The block carries a lever's shaft above a small servo and bolts the whole to a shuttle's fork. Origin: centre of the servo's flange face, z up, mm.

- **Servo:** flanges 55 x 16. Between them the case, 40 x 28, rises to z 6.9. M3 screws at (±24, ±5) enter 6.9 from below. Dowels Ø2.5 x 6 at (±25, 0), half in each part.
- **Shaft at (-10, 0):** two bearings 12 x 21 x 5 with flanges 23 x 1.1 facing outward, outer faces at z 12.8 and 39.2. The coupling and a circlip below them must be visible. A 19 mm ring turns at z 39.5. Between the bearings a loose spacer, Ø20.9, keeps screws and dust off the shaft; its groove, Ø14 from z 19.9 to 31.9, takes the end of the fork's screw at x -10.
- **Fork:** flat face at y = 15 or -15, M4 screws at x -10 and 12, z 29.7, entering 7.

A tote pulls with 100 N along the shaft, 80 mm out: 374 N on each bearing, in opposite directions. Dry, dusty halls; 1,000 a year.

The pull ends in this part, so it is one solid piece of 6061-T6, milled from bar and anodised black. The feet, both bearing seats and the dowel seats are finished in one set-up, which puts the shaft square over the servo.

The seats are bored to 20.99 mm, a light press. They and the dowel seats are plugged for anodising, as the film would close them by about 0.01 mm. Each flange lies in a 23.3 mm recess and bears on the block, so the pull goes into metal in either direction.

Two legs, 7 mm thick and 10.2 mm high, clear the case by 0.5 mm at each end and 3.3 mm on top. The lower recess, cut from below, hollows the leg beside the shaft to 5.85 mm. Their M3 threads are 8.5 mm deep. A slot 10.4 mm wide crosses the underside and shows the coupling and circlip.

M4 threads open on both sides, so the block fits left and right forks. Beside the shaft 4.5 mm of wall remains, just over 4 mm of it threaded. A 15.5 mm hole through the other half takes out about 15 g. The end face has one more M4 hole.

The part in build123d (millimetres):

```python
"""Bearing block. The part's z = 0 is the servo's flange face; sizes named _Z count from the servo's underside, 36.3 lower."""

import math
from collections import namedtuple
from build123d import *

AXIS_X = -10  # the output axis, from the middle of the case
EDGE = 0.3
ON_BASE = (Align.CENTER, Align.CENTER, Align.MIN)
HANGING = (Align.CENTER, Align.CENTER, Align.MAX)
FLANGE_Z = 32.7
FLANGE_T = 3.6
FLANGE_HOLES = [(x, y) for x in (-24, 24) for y in (-5, 5)]  # standard servo pattern, 48 x 10
BLOCK_DOWELS = [(-25, 0), (25, 0)]
DOWEL_D = 2.5
DOWEL_SEAT = 3
REAMER_SHORT, FLOOR_UNDER = 0.5, 0.05  # the last of a pin's seat is drilled, this much under the pin's size
M2 = 2
M3 = 3
M4 = 4
M5 = 5
PITCH, RUN_OUT = {M2: 0.4, M3: 0.5, M4: 0.7, M5: 0.8}, 3  # a blind hole is drilled three pitches past its thread
PIN_PRESS = 0.02
OUTPUT_AT = (AXIS_X, 0)
Bearing = namedtuple("Bearing", "bore outer width inner_ring flange flange_t")
BLOCK_BEARING = Bearing(12, 21, 5, 14.8, 23, 1.1)  # F6801ZZ
FLANGE_ROOM = 0.3  # round a bearing's flange, on the diameter
SEAT_PRESS = 0.01  # M7 seats
BLOCK_L, BLOCK_W, BLOCK_SIDE_L, BLOCK_END_W = 55, 30, 40.6, 16
SCALLOP_R, SIDE_R, END_R = 4, 2, 3
LEG_Z, BLOCK_UNDER_Z, BLOCK_TOP_Z, LEG_GAP = FLANGE_Z + FLANGE_T, 46.5, 75.5, 41
SLOT_W, SLOT_Z = 10.4, 50.2  # across the underside: it shows the coupling and lets the circlip be checked
OPENING_X, OPENING_D = 12.5, 15.5
MOUNT_Z, MOUNT_PITCH, MOUNT_SINK_D = 66, 22, 4.8  # M4; beside the shaft they open into the spacer's groove, which takes a screw 8 deep
MOUNT_XS = [AXIS_X, AXIS_X + MOUNT_PITCH]
LEG_THREAD = 8.5


def corners_at(sketch, x, y):
    """The corners at +-x, +-y."""
    return [v for v in sketch.vertices() if abs(abs(v.X) - x) < 1e-4 and abs(abs(v.Y) - y) < 1e-4]


def block_outline():
    with BuildSketch() as plan:
        RectangleRounded(BLOCK_SIDE_L, BLOCK_W, SIDE_R)
        RectangleRounded(BLOCK_L, BLOCK_END_W, END_R)
        fillet(corners_at(plan, BLOCK_SIDE_L / 2, BLOCK_END_W / 2), SCALLOP_R)
    return plan.sketch


def legs_outline():
    with BuildSketch() as plan:
        RectangleRounded(BLOCK_L, BLOCK_END_W, END_R)
        Rectangle(LEG_GAP, BLOCK_W, mode=Mode.SUBTRACT)
    return plan.sketch


def rims(part, z, at=None, d=None):
    """The edges at height z: the outline there, or the rims of the holes of diameter d at those places."""
    level = part.edges().filter_by_position(Axis.Z, z - 1e-4, z + 1e-4).filter_by(Plane.XY)
    if at is None:
        faces = part.faces().filter_by(Plane.XY).filter_by_position(Axis.Z, z - 1e-4, z + 1e-4)
        return [edge for face in faces for edge in face.outer_wire().edges()]
    return [e for e in level.filter_by(GeomType.CIRCLE) if abs(e.radius - d / 2) < 1e-4 and any(math.dist(p, tuple(e.arc_center)[:2]) < 1e-4 for p in at)]


def seat_of(bearing):
    return bearing.outer - SEAT_PRESS


def blind_thread(d, depth):
    """A tapped hole, from z = 0 up."""
    with BuildPart() as hole:
        Cylinder(d / 2, depth, align=ON_BASE)
        Cylinder((d - PITCH[d]) / 2, depth + RUN_OUT * PITCH[d], align=ON_BASE)
    return hole.part


def pin_seat(d, depth):
    """A blind press fit with a flat floor, from z = 0 down."""
    with BuildPart() as hole:
        Cylinder((d - PIN_PRESS) / 2, depth - REAMER_SHORT, align=HANGING)
        Cylinder((d - FLOOR_UNDER) / 2, depth, align=HANGING)
    return hole.part


under, top, slot, mount = (z - LEG_Z for z in (BLOCK_UNDER_Z, BLOCK_TOP_Z, SLOT_Z, MOUNT_Z))
recess_d = BLOCK_BEARING.flange + FLANGE_ROOM
with BuildPart() as block:
    extrude(Pos(Z=under) * block_outline(), top - under)
    chamfer(rims(block, top), EDGE)
    with BuildSketch(Plane.YZ), Locations((-BLOCK_W / 2, under), (BLOCK_W / 2, under)):  # the sides' lower edges are broken
        RegularPolygon(EDGE, 4)
    extrude(amount=BLOCK_L, both=True, mode=Mode.SUBTRACT)
    extrude(legs_outline(), under)
    chamfer(rims(block, 0), EDGE)
    with Locations((*OUTPUT_AT, top)):
        CounterBoreHole(seat_of(BLOCK_BEARING) / 2, recess_d / 2, BLOCK_BEARING.flange_t)
    with Locations(OUTPUT_AT):
        Cylinder(recess_d / 2, slot, align=ON_BASE, mode=Mode.SUBTRACT)
        Box(SLOT_W, 2 * BLOCK_W, slot, align=ON_BASE, mode=Mode.SUBTRACT)
    for z in (slot, top - BLOCK_BEARING.flange_t):
        chamfer(rims(block, z, [OUTPUT_AT], seat_of(BLOCK_BEARING)), EDGE)
    with Locations((OPENING_X, 0, top)):
        Hole(OPENING_D / 2, top - under)
    chamfer(rims(block, top, [(OPENING_X, 0)], OPENING_D), EDGE)
    with Locations(*FLANGE_HOLES):
        add(blind_thread(M3, LEG_THREAD), mode=Mode.SUBTRACT)
    with Locations(*BLOCK_DOWELS):
        add(pin_seat(DOWEL_D, DOWEL_SEAT), rotation=(180, 0, 0), mode=Mode.SUBTRACT)
    chamfer(rims(block, 0, BLOCK_DOWELS, DOWEL_D - PIN_PRESS), EDGE)
    with Locations(*[Location((x, 0, mount), (90, 0, 0)) for x in MOUNT_XS]):  # to bolt it to the fork by either side
        Cylinder(M4 / 2, BLOCK_W, mode=Mode.SUBTRACT)
    with Locations(Location((OPENING_X, 0, mount), (0, 90, 0))):
        Cylinder(M4 / 2, BLOCK_W, align=ON_BASE, mode=Mode.SUBTRACT)
    mouths = [Location((x, side * BLOCK_W / 2, mount), (side * 90, 0, 0)) for x in MOUNT_XS for side in (-1, 1)]
    with Locations(*mouths, Location((BLOCK_L / 2, 0, mount), (0, -90, 0))):
        Cone(MOUNT_SINK_D / 2, 0, MOUNT_SINK_D / 2, align=ON_BASE, mode=Mode.SUBTRACT)

result = block.part
```
